- The painted panel across the end of a patrol robot. It holds two lamps and closes the equipment bay. The same panel serves front and rear, so 200 a year.
- Datum: the outer face of the frame's end tube, the robot's midline and the ground.
- Frame: four M6 screws at 452 high, 35 and 130 each side of the midline. They also hold the bumper and grille outside.
- Lamps, each side: the opening's corners (from midline, height) are 143, 541; 230, 459; 283, 457; 311, 486; 339, 494; 339, 543.
- Side panels: they start 88 behind the datum. The body's corner radius is 150, and its half width is 371 at 420 high and 365 at 565.
- Top: a foam seal, 10 wide, runs 43 to 53 behind the datum with its underside at 598.9.
- The bumper hides everything below 440, but only as far as 55 behind the datum.
- Floor of the bay: 467 to 470 high, its edge about 10 clear of the panel's rounded corners.
- Let some air into the bay. Rain and sun.

A panel about 720 wide, at 200 a year, suits vacuum forming over a one-sided tool. I use 3 mm ABS, which forms well and takes paint.

The panel ends 87 behind the frame's face, which leaves a 1 mm seam to the sides. There the 150 mm corner still leans about 24 degrees from the direction of pull, so the part releases without a split tool.

It runs from 420 to 600 high. The lower edge hides behind the bumper, except for the last 32 of depth at each end. That shows in the wheel arch, so it is trimmed clean and painted like the seam. The upper part slopes back in a ledge, and its edge presses 1.1 into the foam seal.

After forming, a router trims the edges and cuts both lamp openings, with inside corners of 8 mm for the cutter. Four 6.6 holes take the frame screws. The flat middle lies directly on the tube, so the screws clamp it without bending it.

Thirty 3 mm holes, fifteen under the outer end of each lamp, have about 210 mm² in all. Only the top row on each side, ten holes with about 70 mm² together, opens straight into the bay. The two lower rows open under the floor's edge, and their air rises through the gap there. They are too small for a finger.

The part in CadQuery (millimetres):

```python
"""Fascia, placed as the front one: -y is forward, z = 0 is the ground, and the datum, the outer face of the end tube, lies at y = -237."""

from math import atan, cos, hypot, radians, sin, sqrt, tan
import cadquery as cq

WALL = 3
LEAN = 2.5  # the sides lean in
FRONT_Y, CORNER_R, SEAM_Y = -240, 150, -150  # the tail repeats the front
SKIRT_Z, FASCIA_Z, SHOULDER_Z, WAIST_Z, SHOULDER_X = 170, 420, 565, 600, 365
LEDGE = [(593, 362, -197, 128), (625, 361, -182, 120)]  # z, half width, front, corner radius
LAMP_OUTLINE = [(143, 541), (230, 459), (283, 457), (311, 486), (339, 494), (339, 543)]  # x, z
FASCIA_VENTS = [(angle, z) for angle in range(41, 54, 3) for z in (458, 466, 474)]  # round the corner, under the lamp
TRIM_R = 8  # inside corners of routed openings
FRAME_Z = 452
MASK_SCREWS, GRILLE_SCREWS = (-130, 130), (-35, 35)
CREASE_R = 18


def side_x(z):
    return SHOULDER_X + (SHOULDER_Z - z) * tan(radians(LEAN))


ROWS = [(z, side_x(z), FRONT_Y, CORNER_R) for z in (SKIRT_Z - 20, SHOULDER_Z)] + LEDGE


def tier(k, wall):
    """Row k of the body, drawn in by wall, and the angle of the crease there."""
    z, x, y, r = ROWS[k]
    near = [ROWS[i] for i in (k - 1, k + 1) if 0 <= i < len(ROWS)]
    slopes = [
        [(row[1] - x) / (row[0] - z) for row in near],  # side
        [(y - row[2]) / (row[0] - z) for row in near],  # front
    ]
    drop = wall
    if len(near) == 2:
        drop = wall * sum(hypot(1, b) - hypot(1, a) for a, b in slopes) / sum(a - b for a, b in slopes)
    side, front = [sum(wall * hypot(1, v) + v * drop for v in s) / len(s) for s in slopes]
    angle = sum(atan(s[0]) - atan(s[-1]) for s in slopes) / 2
    return (z - drop, x - side, y + front, r - (side + front) / 2), angle


def toward(row, other, length):
    """The row at a mean distance from one row toward another."""
    def corner(z, x, y, r):
        return [cq.Vector(x - r, y, z), cq.Vector(x, y, z), cq.Vector(x, y + r, z)]

    share = length * 3 / sum((q - p).Length for p, q in zip(corner(*row), corner(*other)))
    return tuple(p + (q - p) * share for p, q in zip(row, other))


def section(row):
    """The front and its two round corners, closed straight across behind them."""
    z, x, y, r = row
    h = r * (1 - sqrt(0.5))
    return (
        cq.Workplane("XY", origin=(0, 0, z))
        .moveTo(-x, y + r)
        .threePointArc((-x + h, y + h), (-x + r, y))
        .lineTo(x - r, y)
        .threePointArc((x - h, y + h), (x, y + r))
        .close()
        .val()
    )


def band(low, high):
    """The straight faces between two rows."""
    faces = []
    for a, b in zip(section(low).Edges(), section(high).Edges()):
        if a.geomType() == "LINE":
            points = [a.startPoint(), a.endPoint(), b.endPoint(), b.startPoint()]
            faces.append(cq.Face.makeFromWires(cq.Wire.makePolygon(points, close=True)))
        else:
            faces.append(cq.Face.makeRuledSurface(a, b))
    return faces


def blend(before, crease, after, weight, steps=16):
    """The curved faces that round a crease."""
    wires = []
    for i in range(steps + 1):
        t = i / steps
        a, b, c = (1 - t) ** 2, 2 * t * (1 - t) * weight, t**2
        wires.append(section([(a * p + b * q + c * s) / (a + b + c) for p, q, s in zip(before, crease, after)]))
    return cq.Workplane(obj=cq.Solid.makeLoft(wires)).faces("not |Z").vals()


def lower_body(wall=0):
    """The front of the body, its creases blended to a radius. With wall: the room inside it."""
    levels = [tier(k, wall) for k in range(len(ROWS))]
    rows = [row for row, _ in levels]
    faces = [cq.Face.makeFromWires(section(row)) for row in (rows[0], rows[-1])]
    start = rows[0]
    for k in range(1, len(rows) - 1):
        angle = levels[k][1]
        leg = CREASE_R * abs(tan(angle / 2)) - wall * tan(angle / 2)
        before = toward(rows[k], rows[k - 1], leg)
        after = toward(rows[k], rows[k + 1], leg)
        faces += band(start, before) + blend(before, rows[k], after, cos(angle / 2))
        start = after
    faces += band(start, rows[-1])
    return cq.Workplane(obj=cq.Solid.makeSolid(cq.Shell.makeShell(faces)))


def lamp_openings():
    face = cq.Sketch().polygon(LAMP_OUTLINE + LAMP_OUTLINE[:1]).vertices().fillet(TRIM_R)
    lamp = cq.Workplane("XZ").placeSketch(face).extrude(300)
    return [lamp, lamp.mirror("YZ")]


def mask_holes():
    return (
        cq.Workplane("XZ", origin=(0, FRONT_Y + WALL + 3, FRAME_Z))
        .pushPoints([(x, 0) for x in MASK_SCREWS + GRILLE_SCREWS])
        .circle(6.6 / 2)
        .extrude(WALL + 4)
    )


def vent_holes():
    vents = []
    for a, z in FASCIA_VENTS:
        for s in (1, -1):
            centre = cq.Vector(s * (side_x(z) - CORNER_R), FRONT_Y + CORNER_R, z)
            out = cq.Vector(s * sin(radians(a)), -cos(radians(a)), 0)
            vents.append(cq.Solid.makeCylinder(3 / 2, WALL + 2, centre + out * (CORNER_R + 1), out * -1))
    return cq.Workplane("XY").newObject(vents)


span = cq.Workplane("XY", origin=(0, SEAM_Y - 800, FASCIA_Z)).box(
    2000, 800, WAIST_Z - FASCIA_Z, centered=(True, False, False)
)

# the corner and front blends stay separate faces
part = lower_body().intersect(span, clean=False).cut(lower_body(WALL), clean=False)
for lamp in lamp_openings():
    part = part.cut(lamp, clean=False)
part = part.cut(mask_holes(), clean=False).cut(vent_holes(), clean=False)

result = part
```
